- Front cap of an underwater camera vehicle: it fairs the camera and two lamps, and takes the first knock.
- Datum: x to port, y aft, z up.
- Shells behind: the seam at z 63 runs through (0, -144), (±60, -130), (±125, -107), and moves 0.12 mm aft per mm of height.
- Fixing points: lower shell faces at z 29.5, (±25, -140), ST2.2 x 6.5 screws from below; upper shell bosses ending at z 82.4, (±38, -128), ST2.9 x 9.5 screws from below.
- Camera: clear window 53 x 23, centre z 57.5, its frame's face at y -165.5. The frame is eight-sided, 76 x 34: 52 wide at top and bottom, 12 high at the sides, with corners of 3 mm radius and a 1 mm bevel round its face.
- Lamps: 33 mm rings with 24 mm mouths, centred at (±94.8, -115.6, 66), beams 14° outboard. Water must reach them for cooling.
- Load: about 12 N of drag; no depth pressure, as water fills it.
- Yearly need: 1,500.

Every opening in the skin looks forward, so the piece is moulded with the draw along y. PC-ABS, 2.5 mm thick and painted, suits a flooded fairing that gets knocked.

The camera recess starts at 55 x 24 mm, just outside the clear window, and flares toward 76 x 32 mm at y -180, just ahead of the nose; the rounded skin cuts it off at about 67 x 29 mm. The lower corners of the camera's frame, near (±26, -164.5, 40.7), would have less than 0.1 mm to the inside of a plain wall, and moulding scatter could press the nose onto the frame. So the wall is hollowed there by about 0.5 mm, which leaves it about 1.9 mm thick. The hollows follow the frame's bevel and run out aft, so they come off the core along the draw. Each lamp sits behind a round bowl of 27 mm radius. The bowl's hole is about 30 mm at the lamp: wider than the 24 mm light mouth, narrower than the 33 mm ring, so the ring's edge is covered.

Four tongues run aft inside the shells, with 0.5° of draft. The lower two are 4.4 mm thick, to give the screws thread; the upper two are 2.4 mm and only get clamped. Their holes cross the draw, so they are drilled in a jig, which saves slides in the mould. Seven 3 mm holes in the chin let water through. The seam keeps a 0.2 mm gap.

The model, in FreeCAD:

```python
"""Nose."""

import math

import FreeCAD as App
import Part
from FreeCAD import Vector

SPLIT_Z = 63  # where the shell halves meet
WALL = 2.5
DRAFT = 0.75
SHADOW = 0.1  # half the shadow gap at each seam
BODY_ROWS = [(-179, 8, 4, 4), (-178, 57, 24, 32), (-130, 128, 57, 60), (-45, 142, 70, 68), (45, 117, 68, 65), (135, 93, 53, 54), (192, 84, 12, 31), (193, 6, 3, 3)]
CHEEK_ROWS = [(-153, 36, 4, 4), (-151, 117, 24, 25), (-115, 147, 39, 35), (-50, 142, 59, 50), (10, 143, 56, 56), (45, 70, 10, 10)]
BODY_FULL = ((0.34, 0.53, 0.96), (0.43, 0.74, 0.83))
CHEEK_FULL = ((0.49, 0.97, 1.03), (0.35, 0.73, 1.2))
STATIONS = 16
DROOP, DROOP_FROM = 4, -60  # the widest line sinks toward the nose
SEAM_PLAN = [(0, -144), (30, -141), (60, -130), (84, -118), (100, -113.5), (125, -107), (150, -98)]
SEAM_LEAN = 0.12
CHIN_D, CHIN_PITCH, CHIN_Z, CHIN_HOLES = 3, 6.5, 38.5, 7
PASS_D = 3.2
CHIN_SCREW, CHIN_LUG_Z, CHIN_LUG_T = (25, -140), 29.5, 4.4
BROW_SCREW, BROW_LUG_Z, BROW_LUG_T = (38, -128), 80, 2.4
LUG_W, LUG_PAST = 7.5, 4.5
SMALL_PILOT = 1.8
CAMERA_Z = 57.5
RECESS_Y, RECESS_IN, RECESS_OUT_Y, RECESS_OUT = -165.8, (55, 24, 2), -180, (76, 32, 6)  # width, height, corner
HOLLOW_AT, HOLLOW_R, HOLLOW_Y, HOLLOW_TIP_Y = (23.9, 45.8), 6, -164.7, -166.8  # keeps the wall 0.5 off the lower corners of the camera's frame
LAMP_AT = (94.8, -115.6, 66)
BOWL_AT, BOWL_R, BOWL_HOLE_AT, BOWL_HOLE_D = (101, -141.5, 67.5), 27, (95.6, 66.3), 30
SIDES = (1, -1)
FAR = 250
FORWARD = Vector(0, -1, 0)


def sin(angle):
    return math.sin(math.radians(angle))


def cos(angle):
    return math.cos(math.radians(angle))


def tan(angle):
    return math.tan(math.radians(angle))


def both(spots):
    """Each spot to port, then to starboard."""
    return [(side * spot[0], *spot[1:]) for spot in spots for side in SIDES]


def blend(rows, t):
    """The row at t, 0 to 1, on the curve that these control rows span."""
    while len(rows) > 1:
        rows = [[a + (b - a) * t for a, b in zip(p, q)] for p, q in zip(rows, rows[1:])]
    return rows[0]


def arch(rise, reach, shoulder):
    """Control points of an arch that is 2 wide and 1 high."""
    crown = (64 - 12 * rise - 30 * shoulder) / 20
    return [(1, 0), (1, rise), (reach, shoulder), (0, crown), (-reach, shoulder), (-1, rise), (-1, 0)]


def widest(y, droop):
    return SPLIT_Z - droop * max((y - DROOP_FROM) / (BODY_ROWS[0][0] - DROOP_FROM), 0) ** 2


def lofted(rows, full, droop, inset):
    stations = [blend(rows, k / STATIONS) for k in range(STATIONS + 1)]
    middle, reach = (rows[0][0] + rows[-1][0]) / 2, (rows[-1][0] - rows[0][0]) / 2
    shrink = [1 - inset / max(s[k] for s in stations) for k in (1, 2, 3)]
    sections = []
    for y, *sizes in stations:
        y = middle + (y - middle) * (1 - inset / reach)
        half, *heights = (size * f for size, f in zip(sizes, shrink))
        edges = []
        for way, high, form in zip(SIDES, heights, full):
            curve = Part.BezierCurve()
            curve.setPoles([Vector(way * half * u, y, widest(y, droop) + way * high * v) for u, v in arch(*form)])
            edges.append(curve.toShape())
        sections.append(Part.Wire(edges))
    return Part.makeLoft(sections, True, False, False, 8)


def skin(inset):
    """Body and cheeks as one solid, so much smaller all round."""
    body = lofted(BODY_ROWS, BODY_FULL, DROOP, inset)
    cheeks = lofted(CHEEK_ROWS, CHEEK_FULL, 0, inset)
    return body.fuse(cheeks)


def ahead_of_seam(shift):
    """All that lies ahead of the nose seam, moved aft by shift."""
    low = -SPLIT_Z
    plan = [Vector(x, y + shift + SEAM_LEAN * 2 * low, low) for x, y in [(-x, y) for x, y in SEAM_PLAN[:0:-1]] + SEAM_PLAN]
    seam = Part.BSplineCurve()
    seam.interpolate(plan)
    rest = Part.makePolygon([plan[-1], Vector(plan[-1].x, -FAR, low), Vector(plan[0].x, -FAR, low), plan[0]])
    return Part.Face(Part.Wire([seam.toShape(), rest])).extrude(Vector(0, SEAM_LEAN * FAR, FAR))


def rounded_rectangle(wide, high, corner, y):
    """An upright outline across the camera's axis."""
    arcs = []
    for k, (right, up) in enumerate(((1, 1), (-1, 1), (-1, -1), (1, -1))):
        x, z = right * (wide / 2 - corner), CAMERA_Z + up * (high / 2 - corner)
        arcs.append([Vector(x + corner * cos(a), y, z + corner * sin(a)) for a in (90 * k, 90 * k + 45, 90 * k + 90)])
    edges = []
    for arc, following in zip(arcs, arcs[1:] + arcs[:1]):
        edges += [Part.Arc(*arc).toShape(), Part.makeLine(arc[2], following[0])]
    return Part.Wire(edges)


def camera_recess(wall=0):
    sections = [rounded_rectangle(wide + 2.4 * wall, high + 2 * wall, corner + wall, y) for y, (wide, high, corner) in ((RECESS_Y, RECESS_IN), (RECESS_OUT_Y, RECESS_OUT))]
    return Part.makeLoft(sections, True, True)


def frame_hollows():
    """Room for the lower corners of the camera's frame. It follows the frame's bevel, and runs out aft with draft."""
    start = HOLLOW_Y + 2 * WALL
    outline = [(0, start), (HOLLOW_R + 2 * WALL * tan(DRAFT), start), (HOLLOW_R, HOLLOW_Y), (HOLLOW_R + HOLLOW_TIP_Y - HOLLOW_Y, HOLLOW_TIP_Y), (0, HOLLOW_TIP_Y), (0, start)]
    hollows = []
    for x, z in both([HOLLOW_AT]):
        profile = Part.Face(Part.makePolygon([Vector(x + r, y, z) for r, y in outline]))
        hollows.append(profile.revolve(Vector(x, 0, z), FORWARD, 360))
    return hollows


def lamp_bowl(side, wall=0):
    """Half a ball, which runs on forward with draft."""
    radius = BOWL_R + wall
    centre = Vector(side * BOWL_AT[0], BOWL_AT[1], BOWL_AT[2])

    def at(r, ahead):
        return centre + Vector(side * r, -ahead, 0)

    rim = (radius * cos(2), -radius * sin(2))
    ball = Part.Arc(at(0, -radius), at(radius * cos(46), -radius * sin(46)), at(*rim)).toShape()
    rest = Part.makePolygon([at(*rim), at(rim[0] + radius * tan(2), rim[1] + radius), at(0, rim[1] + radius), at(0, -radius)])
    return Part.Face(Part.Wire([ball, rest])).revolve(centre, FORWARD, 360)


def nose_lug(x, y, z, thick):
    """A tongue that runs aft from the nose's wall, with draft."""
    front, end = BODY_ROWS[0][0], y + LUG_PAST
    middle = z + thick / 2
    w, h = LUG_W / 2, thick / 2 - LUG_PAST * tan(0.5)
    grow = (end - front) * tan(0.5)
    return Part.makeWedge(
        x - w - grow, front, middle - h - grow, middle - h, x - w,
        x + w + grow, end, middle + h + grow, middle + h, x + w,
    )


def nose_lugs():
    return [nose_lug(x, y, CHIN_LUG_Z, CHIN_LUG_T) for x, y in both([CHIN_SCREW])] + [nose_lug(x, y, BROW_LUG_Z, BROW_LUG_T) for x, y in both([BROW_SCREW])]


def nose_room():
    room = skin(WALL).fuse(frame_hollows())  # before the recess's wall, which stays whole
    return room.cut([camera_recess(WALL)] + [lamp_bowl(side, WALL) for side in SIDES] + nose_lugs())


def nose_openings():
    start = RECESS_Y + 3 * WALL
    chin = [Part.makeCylinder(CHIN_D / 2, FAR + start, Vector((k - (CHIN_HOLES - 1) / 2) * CHIN_PITCH, start, CHIN_Z), FORWARD) for k in range(CHIN_HOLES)]
    start = LAMP_AT[1] + 3 * WALL
    depth = start - BOWL_AT[1]
    holes = [Part.makeCone(BOWL_HOLE_D / 2, BOWL_HOLE_D / 2 + depth * tan(DRAFT), depth, Vector(x, start, z), FORWARD) for x, z in both([BOWL_HOLE_AT])]
    return [camera_recess()] + [lamp_bowl(side) for side in SIDES] + holes + chin


def nose_tongues():
    """The parts of the lugs that reach under the shells."""
    tongues = []
    for lug in nose_lugs():
        start = SEAM_PLAN[0][1] - (6 if lug.CenterOfMass.z < SPLIT_Z else -2)
        tongues.append(lug.common(Part.makeBox(2 * FAR, -start, FAR, Vector(-FAR, start, 0))))
    return tongues


def moulded_nose():
    nose = skin(0).common(ahead_of_seam(-SHADOW))
    nose = nose.cut(nose_room())
    nose = nose.cut(nose_openings())
    return nose.fuse(nose_tongues()).removeSplitter()


screws = [Part.makeCylinder(SMALL_PILOT / 2, CHIN_LUG_T + 2, Vector(x, y, CHIN_LUG_Z - 1)) for x, y in both([CHIN_SCREW])]
screws += [Part.makeCylinder(PASS_D / 2, BROW_LUG_T + 2, Vector(x, y, BROW_LUG_Z - 1)) for x, y in both([BROW_SCREW])]

result = moulded_nose().cut(screws)
Part.show(result)
```
